The long edge of a trolley shelf works as a shallow truss, and this is its top member.

It runs between two steel corner rings whose centres are 735 mm apart, with its axis 11 mm outside the line of centres and 5.5 mm below the rings' tops. The rings are 32.4 mm across outside at the top and widen downward at 1.5 degrees a side. The rail is joined to both, and must not stand above them.

Deck wires of 3.8 mm cross beneath it. The truss's web takes hold through some of these, the last 78 mm short of each ring.

Pushing the trolley against its brakes puts 3.5 kN along the rail at the ring, and 80 N across it over that last 78 mm. The goods add 1.3 kN along it at mid-length only. The finish must suit damp kitchens. We make 24,000 a year.

The worst place is the end next to the ring, where the rail is pressed and bent together. In 7 mm wire the direct stress is 3,500 / 38.5 = 91 MPa, and bending adds 80 x 78 / 2 / 33.7 = 93 MPa. S355 takes the 184 MPa with room to spare. A 5 mm wire would see about 430 MPa, above its yield of 355.

The rail is straightened round wire, resistance welded to the deck wires and arc welded to the rings, then chrome plated with the shelf. Its top lies 2 mm below the rings' tops.

Because the axis passes 11 mm to one side of the ring's centre, a square end would meet the ring on one edge. Each end is mitred at 43 degrees, so the flat cut comes nearest to the ring close to the wire's centre. The length on the axis is 710 mm, which leaves a 0.15 mm gap for the weld to fill.

CAD program (FreeCAD, mm):

```python
"""Upper long rail, along x, drawn about its own axis with the origin at mid-length.

The corner rings, called collars here, lie toward +y. Heights z in the sums are measured from the rings' tops.
"""

from math import cos, radians, sin, tan

import FreeCAD as App
import Part
from FreeCAD import Vector

SPAN_X = 735
TAPER = 1.5  # degrees a side, of the collar
COLLAR_WALL = 2
COLLAR_BORE = 28.4  # at the narrow end
RAIL_D = 7
RAIL_DROP, RAIL_OUT, RAIL_MITRE = 5.5, 11, 43
ROOT_GAP = 0.15  # between rail and collar, filled by the weld
UPPER_LONG_Z = -RAIL_DROP


def taper_r(z):
    """Radius of the collar's bore at height z."""
    return COLLAR_BORE / 2 - z * tan(radians(TAPER))


def rail_length(span, z):
    """Length on the axis of a rail whose mitred ends face two collars."""
    collar_r = taper_r(z - RAIL_D / 2) + COLLAR_WALL + ROOT_GAP
    return span - 2 * (collar_r - RAIL_OUT * sin(radians(RAIL_MITRE))) / cos(radians(RAIL_MITRE))


span = SPAN_X
z = UPPER_LONG_Z

length = rail_length(span, z)
mitre = RAIL_D * tan(radians(RAIL_MITRE))

# plan outline of the mitred rail, wider than the wire
corners = [
    Vector(-length / 2 - mitre, -RAIL_D, -RAIL_D),
    Vector(length / 2 + mitre, -RAIL_D, -RAIL_D),
    Vector(length / 2 - mitre, RAIL_D, -RAIL_D),
    Vector(-length / 2 + mitre, RAIL_D, -RAIL_D),
]
outline = Part.Face(Part.makePolygon(corners + corners[:1])).extrude(Vector(0, 0, 2 * RAIL_D))

wire = Part.makeCylinder(RAIL_D / 2, span, Vector(-span / 2, 0, 0), Vector(1, 0, 0)).common(outline)

result = wire
Part.show(result)
```
